- Stands on the baseplate of a vacuum evaporation chamber and carries a post. A baffle's clamp, which goes round the post, rests on it too.
- Datum: the plate's top, on the foot's axis. The stainless plate has a blind M6 thread there, 9.5 mm deep.
- At 50 mm: a level seat for the post, which is 11.1 mm in diameter and has an M6 stud 8 mm long. The clamp sits on the same seat with a flat recess 18 mm wide.
- Beside it, 28.5 mm from axis to axis, is a leadthrough head 33 mm across and 6 mm high.
- Load: a hand may push sideways with 10 N at the top of the tallest post, at 259 mm. A post that carries a sample holder gives less.
- Works at 1e-6 mbar, in glow discharge and metal vapour. No air may stay trapped.
- 300 a year.

The foot has to hold a post upright and leave no pocket of air. I turn it from 304 stainless bar, which stands the plasma and can be passivated.

An M6 stud 8 mm long screws into the plate. The lowest 14 mm are 20 mm in diameter. That is a wide seat, yet it clears the leadthrough head by 2 mm. The worst moment is 10 × 0.259 = 2.6 N m. Tipping about the seat's edge, it pulls the stud with 2,600 / 10 = 260 N. The stud's neck, 4.6 mm with a 2 mm hole, has 13.5 mm², so this adds about 19 MPa.

Above, the diameter falls to 15.5 mm, so the top enters the clamp's 18 mm recess and carries it on a flat face. The post's thread is 10 mm deep.

Both threads end blind. A 2 mm hole along the lower stud meets a cross hole, and a second cross hole opens the space under the post's stud.

CAD program (FreeCAD, mm):

```python
"""Tripod foot."""

import FreeCAD as App
import Part
from FreeCAD import Vector

PITCH = {2: 0.4, 3: 0.5, 4: 0.7, 5: 0.8, 6: 1, 8: 1.25, 10: 1.5}
STUD = 8
VENT_D = 2
TRIPOD_SHOULDER = 50


def rod(d, z0, z1):
    """A round bar on the z axis from z0 up to z1."""
    return Part.makeCylinder(d / 2, z1 - z0, Vector(0, 0, z0))


def tapped(shape, d, depth, top):
    """Blind threads; the core drill runs two pitches further."""
    core = round(d - PITCH[d] + 0.01, 1)
    shape = shape.cut(rod(d, top - depth, top))
    return shape.cut(rod(core, top - depth - 2 * PITCH[d], top))


def threaded(d, shoulder, tip):
    """A stud down from its shoulder, with the relief and the chamfer of an outside thread."""
    pitch = PITCH[d]
    size = 0.6 * pitch
    relief = shoulder - max(2 * pitch, 1.6)
    chamfer = Part.makeCone(d / 2 - size, d / 2, size, Vector(0, 0, tip))
    return chamfer.multiFuse([
        rod(d, tip + size, relief),
        rod(d - 1.4 * pitch, relief, shoulder),
    ])


def vent(shape, z, r, foot=None):
    """Lets a blind thread be pumped out: a cross hole at z, and one along the stud from its foot"""
    cross = Part.makeCylinder(VENT_D / 2, r + 2)
    # z axis along x, x axis along y
    cross.Placement = App.Placement(Vector(-r - 1, 0, z), App.Rotation(Vector(1, 1, 1), 120))
    shape = shape.cut(cross)
    if foot is not None:
        shape = shape.cut(rod(VENT_D, foot, z + 1))
    return shape


piece = threaded(6, 0, -STUD)
piece = piece.multiFuse([rod(20, 0, 14), rod(15.5, 14, TRIPOD_SHOULDER)]).removeSplitter()
piece = tapped(piece, 6, STUD + 2, TRIPOD_SHOULDER)
piece = vent(piece, 5, 10, -STUD)
piece = vent(piece, TRIPOD_SHOULDER - STUD - 2.5, 7.75)

result = piece
Part.show(result)
```
